Needed: the pinion that drives the output gear of a steering servo. Heights are from the face of the gear on which its lower end rests.

- Output gear: 33 teeth, module 0.5, 20 degrees, profile shift -0.45, axis 11.0 mm away, teeth from -0.1 to 3.4 mm.
- The wheel that drives this pinion is 1.9 mm thick, from 3.8 to 5.7 mm, and must be fast on it. Its hole can be shaped to suit.
- A bush limits end movement at 5.9 mm.
- It sits fast on a 2 mm pin, which has a seat of 2.015 mm from 3.8 to 5.6 mm and is 1.99 mm or less below that.
- Torque 0.91 N m at stall, a third of that in normal work, about 200 rpm, greased.
- Quantity: 100,000 a year.

Before friction losses this mesh carries 0.91 / 0.00275 = 330 N at stall, so tooth strength comes first. The spacing gives 2 x 11 / 0.5 - 33 = 11 teeth. A shift of +0.45 thickens them at the root and leaves 1.35 mm of steel round the 2 mm bore, more than the tooth's height of 1.05 mm.

The pinion is 5.7 mm long, with 0.2 mm of end play. At the upper 1.9 mm its teeth are turned down to 6 mm across and pressed into a matching toothed hole in the wheel. Eleven flanks share the torque at about 30 MPa, and the shoulder sets the wheel's height, 0.4 mm above the output gear.

The pin's tight seat lies within that stub, so the press doesn't swell the working teeth.

16MnCr5 is turned and reamed, hobbed through and hardened, for hard flanks over a tough core.

The part in CadQuery (millimetres):

```python
"""Third pinion, built upside down: z = 0 is the end of its stub, which is at 5.7 mm in the brief's heights."""

from math import acos, cos, pi, radians, sin, tan
import cadquery as cq

EDGE_BREAK = 0.2
TOPPED = 0.15  # modules off the pinions' tips, which leaves lands of half a module; the contact ratios are 1.35
MODULE, COUNT, SHIFT, BACKLASH = 0.5, 11, 0.45, 0.015
PRESSURE_ANGLE = 20

PITCH_R = MODULE * COUNT / 2
TIP_R = PITCH_R + MODULE * (1 + SHIFT - TOPPED)
ROOT_R = PITCH_R + MODULE * (SHIFT - 1.25)

BORE_D = 2
BORE_CHAMFER = 0.1
WHEEL_3_H, PINION_3_L, STUB_3_D = 1.9, 5.7, 6


def polar(radius, angle):
    return radius * cos(angle), radius * sin(angle)


def gear_outline():
    """Involute teeth with rounded roots. A tooth points along +x."""
    alpha, pitch = radians(PRESSURE_ANGLE), 2 * pi / COUNT
    base = PITCH_R * cos(alpha)
    thickness = MODULE * (pi / 2 + 2 * SHIFT * tan(alpha)) - BACKLASH

    def half_angle(radius):
        roll = acos(min(base / radius, 1))
        return thickness / (2 * PITCH_R) + tan(alpha) - alpha - tan(roll) + roll

    foot = ROOT_R + 0.2 * MODULE
    flank = [foot + (TIP_R - foot) * k / 4 for k in range(5)]
    outline = cq.Workplane("XY").moveTo(*polar(foot, -half_angle(foot)))
    for k in range(COUNT):
        middle = k * pitch
        points = [polar(r, middle - half_angle(r)) for r in flank] + [polar(TIP_R, middle)]
        points += [polar(r, middle + half_angle(r)) for r in flank[::-1]]
        points += [polar(ROOT_R, middle + pitch / 2), polar(foot, middle + pitch - half_angle(foot))]
        for i in range(1, len(points) - 1, 2):
            outline = outline.threePointArc(points[i], points[i + 1])
    return outline.close()


def turned(corners):
    """A half section of (radius, height) corners, revolved about z."""
    return cq.Workplane("XZ").polyline(corners).close().revolve(360, (0, 0, 0), (0, 1, 0))


def pinion_blank(length, stub_d, stub_l):
    """Half section of a pinion's outside, from the end of its stub."""
    return [(stub_d / 2 - EDGE_BREAK, 0), (stub_d / 2, EDGE_BREAK), (stub_d / 2, stub_l), (TIP_R, stub_l),
            (TIP_R, length - EDGE_BREAK), (TIP_R - EDGE_BREAK, length)]


length = PINION_3_L
stub_d = STUB_3_D
stub_l = WHEEL_3_H

blank = [(r + 0.1 * (r >= TIP_R), z) for r, z in pinion_blank(length, stub_d, stub_l)]
csk_d = BORE_D + 2 * BORE_CHAMFER

result = (
    gear_outline()
    .extrude(length)
    .intersect(turned([(0, 0), *blank, (0, length)]))
    .faces(">Z").workplane(origin=(0, 0, 0)).cskHole(BORE_D, csk_d, 90)
    .faces("<Z").workplane(origin=(0, 0, 0)).cskHole(BORE_D, csk_d, 90)
)
```
